Stray light is the enemy here. A photomultiplier stands in a dark room of an optical housing and may only see light that comes through one slit. Design the screen round it, slit included.

Datum: the tube's axis and the room's floor, z up. The glass tube comes up through a 30 hole in the floor, is 28.5 in diameter and ends at z 67. The floor has a seat round the hole, 35.25 in diameter and 1.5 deep. The room's lid is at z 74; a soft black foam pad, 5 thick, is stuck under it and wants 30% squeeze.

Light arrives horizontally at z 35 from a grating. It comes to a focus 17.5 from the axis, as an image 6 high. The slit must be 2 wide there to give the right bandwidth, and must face the grating. For this a 3 mm pin stands in the floor on that side, 18 from the axis and 3 high. The part gets bonded in. No load, dry air, 1,500 a year.

The seat and the focus both ask for a round wall of 35 mm outside diameter, so a length of standard tube does the job: 35 x 2 mm in aluminium 6063, sawn to 72 mm. Turning it from bar would waste most of the metal. Black anodising kills reflections. Inside, 31 mm leaves 1.25 mm round the glass.

It stands on the bottom of the seat at z -1.5 and ends at z 70.5. That leaves 3.5 mm for the 5 mm pad, a squeeze of 30%, so the foam closes the top without a cap.

The slit is milled straight into the wall at z 35, where the focus lies. It is 2 mm wide and 8 mm high with round ends, so the full width is there over the image's 6 mm. No separate foil has to be aligned.

Below it, a keyway 2.9 mm wide and 1.2 mm deep fits over the pin, which reaches 1 mm into the wall. Slit and keyway face the same way and can be milled in one clamping, so the slit points at the grating.

The model, in OpenSCAD:

```openscad
// Shield. Light shield round the photomultiplier, with the exit slit and under it a keyway.
// Origin on the tube's axis at the height of the slit's middle, 35 above the room's floor; the slit faces +x.
// BEAM_Z, BODY_Z, BODY_FLOOR and SHIELD_Z are heights above the bench on which the instrument stands.

$fn = 96;
eps = 0.01;

BEAM_Z = 78;
SLIT_W = 2;
SLIT_H = 6;
BODY_Z = [38, 117];
BODY_FLOOR = 43;
SHIELD_D = 35;
SHIELD_WALL = 2;
SHIELD_SEAT = 1.5;
SHIELD_KEY = [2.9, 13, 1.2];  // width, length, depth
PAD_GAP = 3.5;
SHIELD_Z = [BODY_FLOOR - SHIELD_SEAT, BODY_Z[1] - PAD_GAP];

foot = SHIELD_Z[0] - BEAM_Z;
height = SHIELD_Z[1] - SHIELD_Z[0];

// Upright slot with round ends, cut along +x from the given x.
module slot(x, z, length, width, depth) {
    translate([x, 0, z])
        rotate([90, 0, 90])
            linear_extrude(depth)
                hull()
                    for (end = [-1, 1])
                        translate([0, end * (length - width) / 2])
                            circle(d = width);
}

module shield() {
    difference() {
        translate([0, 0, foot])
            cylinder(d = SHIELD_D, h = height);
        translate([0, 0, foot - eps])
            cylinder(d = SHIELD_D - 2 * SHIELD_WALL, h = height + 2 * eps);

        // exit slit
        slot(0, 0, SLIT_H + SLIT_W, SLIT_W, SHIELD_D);

        // keyway, open at the foot
        slot(SHIELD_D / 2 - SHIELD_KEY[2], foot, SHIELD_KEY[1], SHIELD_KEY[0], SHIELD_KEY[2] + eps);
    }
}

shield();
```
